A stacker's fork is a channel of 8 mm plate, open below, 172 mm wide and 70 mm deep with a 12 mm inner bend radius, and at its welded heel a moment of 3.7 kNm would stress it to 188 MPa. Frequent lifting calls for less than 110 MPa there, so each of its two sides is to be reinforced from within, which takes 600 pieces a year. When the fork is down, a floor leg lies inside it, 100 mm wide up to 425 mm from the heel and 124 mm wide beyond. On its side toward the truck's middle the leg carries a sensor lead in welded lugs, which stand out 12 mm. The load of 6.13 kN is spread over 1,200 mm from the heel.

Stress is highest at the channel's lower edges, so that is where steel helps most. The piece is a flat strip of 10 mm S355, cut by laser and welded inside the flank. It is 50 mm high, from the end of the bend, 20 mm below the fork's top, down to the lower edge.

A pair raises the section's second moment from 1.00 to 1.66 million mm⁴, and the heel falls to 96 MPa.

At 405 mm from the heel the bare channel sees only about 82 MPa, so the strip may end there, 20 mm before the leg widens. Over its last 150 mm it tapers to 12 mm, so that stiffness fades out and does not stop at a step. Between the pair 136 mm remains, 18 mm clear on each side of the leg, of which the lugs for the sensor lead leave 6 mm.

CAD program (FreeCAD, mm):

```python
"""Fork doubler. The heel is at x = 0, the fork's top at y = 0."""

import FreeCAD as App
import Part
from FreeCAD import Vector

FORK_H = 70
FORK_T = 8
FORK_BEND = 12
DOUBLER_T, DOUBLER_L, DOUBLER_TAIL = 10, 405, (150, 12)  # inside each flank, they halve the stress at the heel


def plate(corners, thickness):
    """A plate through corners (x, y) or (x, y, radius)."""
    points = [Vector(c[0], c[1], 0) for c in corners]
    face = Part.Face(Part.makePolygon(points + points[:1]))
    solid = face.extrude(Vector(0, 0, thickness))
    for c in corners:
        if len(c) > 2:
            middle = Vector(c[0], c[1], thickness / 2)
            edges = [e for e in solid.Edges if e.CenterOfMass.distanceToPoint(middle) < 1e-3]
            solid = solid.makeFillet(c[2], edges)
    return solid


(tail, end), top = DOUBLER_TAIL, -FORK_BEND - FORK_T
doubler = plate(
    [(0, top), (tail - DOUBLER_L, top, 100), (-DOUBLER_L, end - FORK_H, 4), (-DOUBLER_L, -FORK_H), (0, -FORK_H)],
    DOUBLER_T,
)

result = doubler
Part.show(result)
```
